Two cable bundles run through a robot's turning forearm and twist by up to 300° each way over a metre; at the wrist they need a fixed point, so that the twist doesn't reach the plugs. The only place for it is the back of a motor, which offers two M6 threads, 24 mm apart and 11 deep. From the middle between these threads, the bundles pass 40 mm along their line and 13 mm off the motor's face, 14 mm to either side, running nearly parallel to the face. The space is closed and dry, and one robot needs one bracket, so 1,500 are made a year.

The bundles run close over the motor and leave a gap of under 30 mm between their middles. A strip 16 mm wide fits between them, and each bundle is strapped to it from its own side.

The foot lies flat on the motor with two 6.6 mm holes at 24 mm pitch. Beyond it the strip bends up by 40° and runs on for 26 mm. That brings its middle to 11 mm off the face, close to the bundles' height, and leaves length on both sides of the straps. A flat strip would lie below the bundles, and the straps would pull them down onto the motor.

The twist of a few cables is a small load, so 3 mm of S355 is enough. An M6 x 12 screw then still has 9 mm in the thread. It is laser-cut, bent once at 3 mm radius and zinc-plated.

The part in FreeCAD (millimetres):

```python
"""Wrist cable bracket.

The foot's underside lies on z = 0 and its free end on x = 0, so the middle between the motor's two threads is at x = 22. The strip runs toward +x and bends up toward +z.
"""

import math
import FreeCAD as App
import Part
from FreeCAD import Vector

CLEAR = {6: 6.6}
TIE_PITCH = 24  # the two M6 of every cable bracket
BEND_RADIUS = {3: 3}
FOOT_HOLES = [(10, 0, CLEAR[6]), (10 + TIE_PITCH, 0, CLEAR[6])]

thick, width = 3, 16
legs = (48, 26)
bend = 40


def polar(r, angle, at):
    """A point in the strip's side view, at an angle from +x toward +z."""
    return at + Vector(r * math.cos(math.radians(angle)), 0, r * math.sin(math.radians(angle)))


# Side view of the strip
pivot = Vector(legs[0], -width / 2, thick + BEND_RADIUS[thick])
under = [polar(thick + BEND_RADIUS[thick], -90 + bend * t, pivot) for t in (0, 0.5, 1)]
upper = [polar(BEND_RADIUS[thick], -90 + bend * t, pivot) for t in (1, 0.5, 0)]
start_low = Vector(0, -width / 2, 0)
start_high = Vector(0, -width / 2, thick)
end_low = polar(legs[1], bend, under[2])
end_high = polar(legs[1], bend, upper[0])

profile = Part.Wire([
    Part.LineSegment(start_low, under[0]).toShape(),
    Part.Arc(*under).toShape(),
    Part.LineSegment(under[2], end_low).toShape(),
    Part.LineSegment(end_low, end_high).toShape(),
    Part.LineSegment(end_high, upper[0]).toShape(),
    Part.Arc(*upper).toShape(),
    Part.LineSegment(upper[2], start_high).toShape(),
    Part.LineSegment(start_high, start_low).toShape(),
])
strip = Part.Face(profile).extrude(Vector(0, width, 0))

# Screw holes in the foot
for u, v, d in FOOT_HOLES:
    strip = strip.cut(Part.makeCylinder(d / 2, thick + 2, Vector(u, v, -1)))

result = strip
Part.show(result)
```
